Holds a small wheel that limits how far a squeegee's rubber blades bend. Datum: the wheel's axle; "ahead" is toward the front of the machine.
- Wheel: 50 mm across, 23 wide, on a 10 mm pin with 32 mm between head and clip.
- A fixed bracket lies above, its underside 57 mm over the axle. A captive M6 knob hangs from it, 10 mm ahead of the axle; its thread ends 31 mm above the axle.
- Turning the knob must raise the wheel by up to 6 mm as the blades wear. The knob's nut takes the first 7 mm under the bracket.
- The bracket has a guide hole for a 5 mm dowel, 3 mm behind the axle.
- The wheel may not twist out of line.
- Load: 60 N, all on one wheel at worst.
- Dirty water; 600 a year.

The knob should move the wheel without turning it, so the fork itself is the nut. Its roof has an M6 thread for the knob and, 13 mm behind that, a reamed hole for a dowel that slides in the bracket and keeps the wheel straight.

It starts as aluminium flat bar, 32 × 50, sawn 30 mm long, with one milled slot. The 32 mm width suits the pin's grip. The 24 mm slot gives the wheel 0.5 mm on each side and leaves cheeks of 4 mm, ample for 60 N.

The slot's roof is 28 mm above the axle, 3 mm over the wheel, and 13 mm thick, so about 10 mm of the knob's thread engages. The top stands 16 mm under the bracket. Raised by 6, it still clears the knob's nut by 3 mm, and the wheel stays just short of the thread's end.

Anodising protects it in dirty water.

The part in CadQuery (millimetres):

```python
"""Support fork. It runs up and down on its knob's thread; a dowel through the bracket keeps it straight.
The wheel's axle lies along X at y = 1095, z = 31, as set for new blades; y runs toward the rear of the machine, z up."""

import cadquery as cq

PIN_HOLE = 10.2
SUPPORT_Y = 1095
SUPPORT_D = 50
FORK_TOP = 72
FORK_GAP = 24
FORK_SECTION = (32, 50)
BLADE_PRESS = 6
SUPPORT_Z, ADJUSTER_Y, DOWEL_Y, DOWEL = SUPPORT_D / 2 + BLADE_PRESS, SUPPORT_Y - 10, SUPPORT_Y + 3, (5, 35)

FORK_ROOF = SUPPORT_Z + SUPPORT_D / 2 + 3

w, h = FORK_SECTION
gap = cq.Workplane("XY", origin=(0, 1000, 0)).box(FORK_GAP, 200, FORK_ROOF, centered=(True, False, False))
fork = (
    cq.Workplane("XY", origin=(0, SUPPORT_Y - 20, FORK_TOP - h))
    .box(w, 30, h, centered=(True, False, False))
    .cut(gap)
    .faces(">X").workplane(origin=(0, SUPPORT_Y, SUPPORT_Z)).hole(PIN_HOLE)
    .faces(">Z").workplane(origin=(0, ADJUSTER_Y, FORK_TOP)).hole(6)
    .faces(">Z").workplane(origin=(0, DOWEL_Y, FORK_TOP)).hole(DOWEL[0])
)

result = fork
```
